- Job: tie a cylinder bracket sideways to the bottom tube of a lifting arm, so that the bracket's load doesn't all pass through the two cross tubes it stands on.
- Datum: the arm's middle plane. The bracket is a 10 mm steel plate whose outer face lies at 42 mm.
- The bottom tube is 30 × 30 mm with a 2 mm wall and 4 mm corner radii. Its inner face lies at 132 mm, parallel to the bracket.
- Both neighbours are weldable steel, S355, and the part sits at mid-height of the tube.
- Load: a bracket takes up to 8.4 kN, shared by two cross tubes and two of these parts. Count on 2.1 kN across the part, in either direction.
- Dry, dusty halls.
- 160 a year.

The gap between the faces is 132 − 42 = 90 mm, so this is a 90 mm length with square ends, welded to both.

It works as a short beam held at both ends. With 2.1 kN across it, the end moment is 2.1 kN × 90 / 2 = 95 N m. A solid 16 mm square has a section modulus of 683 mm³, which gives about 140 MPa. S355 carries that with room for the weld.

The tube's 2 mm wall is the weaker place. EN 1993-1-8 has a formula for a square member on the face of a square tube. With 16 / 30 = 0.53, its factor is 1 / (2 × 0.53) + 2 / √(1 − 0.53) + 0.53 / (1 − 0.53) = 5.0. The wall then takes 355 × 2² × 16 × 5.0 = 114 N m for a load along the tube, and about the same for one up or down. Against 95 N m it holds, with a fifth in hand.

The tube's flat is 30 − 2 × 4 = 22 mm high. A 16 mm bar leaves 3 mm above and below for a fillet weld, before the corner curves away.

Square bar needs only two saw cuts, with no holes and no fixture of its own.

The part in CadQuery (millimetres):

```python
"""Bracket rib, along X: x = 0 is the bracket's outer face, 42 mm from the arm's middle plane."""

import cadquery as cq

LEG_BAR = (16, 16)  # wide, deep; solid bar
LUG_T = 10
BUSH_FLANGE_T = 2.5
FORK_X = 170  # from the arm's middle plane to the inner faces of the supports it turns in
SHIM_T = 2.3
SHIM_PLAY = 0.2
BLOCK_LONG = 33
BLOCK_X = FORK_X - BUSH_FLANGE_T - SHIM_PLAY - SHIM_T - BLOCK_LONG
EYE_W = 62
LUG_X = EYE_W / 2 + 1
RAM_PIN_HALF = LUG_X + LUG_T

wide, deep = LEG_BAR
length = BLOCK_X - RAM_PIN_HALF

result = cq.Workplane("YZ").rect(wide, deep).extrude(length)
```
